The hose reel of a firefighting robot needs a shield in front, against debris and door edges. It also carries two spray nozzles that keep the robot wet. Datum: top of the base plate, on the centre line.

- It stands on an aluminium base plate 376 mm wide.
- Behind it is the arch's front post, 50 mm wide, whose face lies 65 mm behind the shield's front face. The shield should be tied to it near the top.
- Two triangular braces meet its front at ±176, up to 70 high.
- The spray nozzles have M16 threads and sit at ±90, 230 up, facing forward; their nuts are reached from behind.
- Knocks have no set load; it must not rattle or present sharp edges at the sides.
- Annual quantity 20.

A flat sheet this size would drum and bend, so the stiffness comes from folds. I take 3 mm 5052-H32, which folds without cracking and welds to the base. The face is 370 mm wide, 3 inside the base plate on each side, and 302 high.

The top edge folds back 65 mm. That is exactly the distance to the post, so the flange is both the stiffener and the tie, with no separate bracket. The sides fold back 22 mm, which stiffens them and turns their cut edges away from hands and hoses. The top flange reaches 43 mm farther back than they do, so plain ends would show a sharp cut edge and a square corner at the sides. Those two corners therefore get a 10 mm radius in the blank, and the flange's free edge, round both ends and along the back, is rounded by 0.5 mm on both faces before coating. That leaves 2 mm of its thickness flat against the post. The lower edge stays plain, to be welded to the base. At the two top corners the flanges close to 0.3 mm and are welded.

Two 16.5 mm holes take the spray nozzles. The shallow side flanges leave the space behind open for a spanner. Laser and press brake suit 20 a year, and powder coating follows the welding.

The part in FreeCAD (millimetres):

```python
"""Front guard. It lies on its front face, at z = 0, and z points back to the post; y is up from the sheet's middle, 151 above the base plate."""

import math

import FreeCAD as App
import Part
from FreeCAD import Vector

HULL_TOP = 360
SEAL_GAP = 1.6
LID_T = 3
LID_Z = HULL_TOP + SEAL_GAP
DECK = LID_Z + LID_T
PLATE_T = 5
BASE = DECK + PLATE_T
GUARD_W, GUARD_H, GUARD_T, GUARD_TOP = 370, 302, 3, 65
SPRINKLER_X, SPRINKLER_Z = 90, BASE + 230


def bend(x, y, length, t, r):
    """A quarter bend from flat to upright, starting at x and running along +y from y; r is the inner radius."""
    def arc(radius):
        d = radius * math.sqrt(0.5)
        return Part.Arc(
            Vector(x, y, r + t - radius),
            Vector(x + d, y, r + t - d),
            Vector(x + radius, y, r + t),
        ).toShape()

    outer, inner = arc(r + t), arc(r)
    foot = Part.makeLine(Vector(x, y, t), Vector(x, y, 0))
    head = Part.makeLine(Vector(x + r + t, y, r + t), Vector(x + r, y, r + t))
    return Part.Face(Part.Wire([outer, head, inner, foot])).extrude(Vector(0, length, 0))


def pan(width, length, t, heights):
    """A sheet on z = 0 with flanges bent up to heights at +x, +y, -x and -y (0: none). The corners close to 0.3 and are welded."""
    sizes, r = [width / 2, length / 2] * 2, t if t < 3 else t + 1
    flats = [size - (r + t) * bool(height) for size, height in zip(sizes, heights)]
    sheet = Part.makeBox(flats[0] + flats[2], flats[1] + flats[3], t, Vector(-flats[2], -flats[3], 0))
    flanges = []
    for k, height in enumerate(heights):
        if height:
            left, right = (k + 1) % 4, (k - 1) % 4
            reach = [flats[n] + (r - 0.3) * bool(heights[n]) for n in (right, left)]
            curve = bend(flats[k], -flats[right], flats[left] + flats[right], t, r)
            leg = Part.makeBox(t, sum(reach), height - r - t, Vector(sizes[k] - t, -reach[0], r + t))
            for shape in (curve, leg):
                flanges.append(shape.rotated(Vector(0, 0, 0), Vector(0, 0, 1), 90 * k))
    return sheet.multiFuse(flanges).removeSplitter()


part = pan(GUARD_W, GUARD_H, GUARD_T, (22, GUARD_TOP, 22, 0))

# the top flange's corners, which stand out behind the side flanges
corners = [e for e in part.Edges if e.CenterOfMass.z > GUARD_TOP - 0.01 and e.Length < GUARD_T + 0.01]
part = part.makeFillet(10, corners)

# its free edge; the rounding runs on round the corners and along both ends
free_edge = [e for e in part.Edges if e.CenterOfMass.z > GUARD_TOP - 0.01 and e.Length > GUARD_W / 2]
part = part.makeFillet(0.5, free_edge)

for x in (-SPRINKLER_X, SPRINKLER_X):
    part = part.cut(Part.makeCylinder(16.5 / 2, GUARD_T + 2, Vector(x, SPRINKLER_Z - BASE - GUARD_H / 2, -1)))

result = part
Part.show(result)
```
